Two pins join the hot plates of a waffle stick maker, so the yearly need is 200,000. Each passes through an outer knuckle, 7 mm wide, with a 5.6 mm bore sunk at 90° to 8.2 mm at its outer face; then, after a 0.4 mm gap, it is fixed in an inner knuckle, also 7 mm wide, with a plain 4.0 mm hole. The knuckles are aluminium at up to 190 °C. The lid swings 103° on the pins, and if the batter's whole push came on one side, a single pin would carry about 55 N across its axis. Drilling may leave the two bores up to 0.25 mm out of line, and the plates must still shut flat. Nothing may stand out more than 0.5 mm at either end.

Misaligned bores decide the fit. The neck is 5 mm in a 5.6 mm bore, so it floats by 0.3 mm all round, more than the 0.25 mm error, and the plates can settle on each other.

The other end must never work loose. Its tip is 4.06 mm across and knurled, and is pressed 6.5 mm into the 4.0 mm hole until the shoulder meets the knuckle. That shoulder sets the depth, so the press can't clamp the hinge tight.

A 7 mm conical head sits in the sink and keeps the lid from drifting off sideways. It stands out by only 0.1 mm.

Stainless steel 304 resists steam and heat. With 55 N at the middle of the outer knuckle, 3.9 mm from the fixed end, the tip sees 55 x 3.9 / 6.6 = 33 MPa. Cold heading forms head, neck and tip without cutting, and the knurl is rolled on.

The model, in CadQuery:

```python
"""Hinge pin."""

import cadquery as cq

KNUCKLE_W = 7
KNUCKLE_GAP = 0.4
PIN_D = 4.06
PIN_NECK = 5
PIN_HEAD = 7
PIN_L = 14


def pin_profile():
    """The head's face is at z = 0. The knurled tip is pressed in until the shoulder lands on the inner knuckle."""
    r, neck, head, shoulder = PIN_D / 2, PIN_NECK / 2, PIN_HEAD / 2, -KNUCKLE_W - KNUCKLE_GAP - 0.1
    return [(0, 0), (head, 0), (head, -0.2), (neck, neck - head - 0.2), (neck, shoulder), (r, shoulder), (r, 0.4 - PIN_L), (r - 0.4, -PIN_L), (0, -PIN_L)]


points = pin_profile()

result = cq.Workplane("XZ").polyline(points).close().revolve(360, (0, 0, 0), (0, 1, 0))
```
